This part closes the front of a welding arm's wrist, holds the tool bearing and carries a seal. The datum is the wrist's front face.

- Wrist: about 103 mm square with 12 mm corners, a 96 mm bore, and four M4 threads, 12 mm deep, on an 84 mm square.
- Bearing: its outer ring, 96 mm across, lies in the bore with its front 12 mm below the datum. It must be clamped endwise.
- A 1 mm rubber gasket on the face needs a gap of 0.8 mm.
- Lip seal: 85 × 95 × 6 mm, its front 14 mm above the datum.
- The tool flange, 85 mm across, turns in the middle and ends 19 mm above the datum.
- A 4 mm gauge pin must find the fixed side at zero, 53 mm from the axis at 60°.
- 500 a year. The part rides at the arm's tip, so weight counts.

Clamping the bearing and squeezing the gasket are both done by one length. The spigot is 12.8 mm long. It bottoms on the ring 12 mm down, and so leaves exactly 0.8 mm for the rubber.

I mill it from 6061 plate in two set-ups. Aluminium keeps the arm's tip light, and the shape is a plain square with round steps. The plate part is 103 mm square and 13.2 mm thick, which puts its front at 14 mm.

The spigot is 95.96 mm across, a sliding fit in the bore. The seal's seat is 95 mm wide and 6 mm deep from the front. Behind it an 89 mm bore clears the turning flange by 2 mm, and leaves a shoulder for the seal and a 3.5 mm spigot wall.

Screw heads sink 4.5 mm into 8 mm counterbores. The 4 mm gauge hole is reamed right through the plate, with about 3.5 mm of metal to the seal's seat. The gauge enters it by 6 mm from the front. From behind, a pin in the wrist enters it and fixes the cap's turn. The screws alone can't do that: their 4.5 mm holes, 59.4 mm from the axis, would leave 0.24° of play either way, and the square would go on in four ways, so a refit would lose the zero. The pin, g6 in an H7 hole, has at most 0.024 mm of slack. That moves the gauge hole by 0.013° either way, and the plate seats in one way only.

I ask the wrist's designer for this pin: 4 mm across and 14 mm long, pressed 8 mm deep into the front face, 53 mm from the axis at 60°. It keeps 3 mm of metal to the bore and stops short of the bearing. The 6 mm that stand proud end 2 mm short of the gauge, and are flatted to bear only across the radius, so that the spigot still centres the cap. I ask the gasket's designer for a 4.5 mm hole there, which leaves over 2.5 mm of rubber on either side to seal round the pin. On a wrist without the pin, the flange must stand at its stored zero, with the gauge in place, while the cap's screws are tightened.

A gauge with two pins alone can't find the flange's zero: the flange's hole lies on the same radius, 35.5 mm out, where 0.02 mm of slack between the pins lets the flange turn about 1° either way. The gauge must also fit closely round the flange's 85 mm rim, which stands 5 mm proud of the cap, and its pins must be flatted to bear only across the radius. Then 0.02 mm of slack at each fit leaves under 0.1°. Paint covers only the outside.

The part in CadQuery (millimetres):

```python
"""Nose cap. z = 0 is the back of its plate, 0.8 mm in front of the wrist's face; +Z points out toward the tool."""

import math
import cadquery as cq

LEAD_IN = 0.5
SLIP = 0.04  # a pilot's clearance, taken off the shaft
NOSE, NOSE_R, NOSE_X, CAP_X, CAP_SCREWS = 104, 12, 56, 70, 84
J6_BEARING_X = 36
TOOL_DOWEL_TURN, J6_ZERO_R = 60, 53  # the gauge hole's angle and its distance from the axis; at zero a two-pin gauge, centred on the tool flange's rim, ties it to a hole in that flange
GASKET_GAP = 0.8
CLEARANCE = {3: 3.4, 4: 4.5, 5: 5.5, 6: 6.6, 8: 9, 10: 11, 12: 13.5, 16: 17.5}


def polar(r, a):
    return r * math.cos(math.radians(a)), r * math.sin(math.radians(a))


CAP_SEAT = NOSE_X + GASKET_GAP  # the spigot clamps the bearing's outer ring, and so sets the gasket's squeeze
CAP_SPIGOT, CAP_SPIGOT_D, CAP_H = CAP_SEAT - J6_BEARING_X - 8, 96 - SLIP, CAP_X - CAP_SEAT

# plate and spigot
cap = (
    cq.Workplane("XY")
    .rect(NOSE - 1, NOSE - 1)
    .extrude(CAP_H)
    .edges("|Z")
    .fillet(NOSE_R)
    .faces(">Z")
    .edges()
    .chamfer(1)
    .faces("<Z")
    .workplane(origin=(0, 0, 0))
    .circle(CAP_SPIGOT_D / 2)
    .extrude(CAP_SPIGOT)
    .faces("<Z")
    .edges()
    .chamfer(LEAD_IN)
)

# seal seat
cap = (
    cap.faces(">Z")
    .workplane(origin=(0, 0, CAP_H))
    .cboreHole(89, 95, 6)
    .faces(">Z")
    .edges(cq.selectors.RadiusNthSelector(-1))
    .chamfer(LEAD_IN)
)

# screw holes
cap = (
    cap.faces(">Z")
    .workplane(origin=(0, 0, CAP_H))
    .rarray(CAP_SCREWS, CAP_SCREWS, 2, 2)
    .cboreHole(CLEARANCE[4], 8, 4.5)
)

# J6 zero hole
cap = (
    cap.faces(">Z")
    .workplane(origin=(0, 0, CAP_H))
    .pushPoints([polar(J6_ZERO_R, TOOL_DOWEL_TURN)])
    .hole(4)  # the gauge enters it from the front; a pin in the wrist enters it from behind and fixes the cap's turn
)

result = cap
```
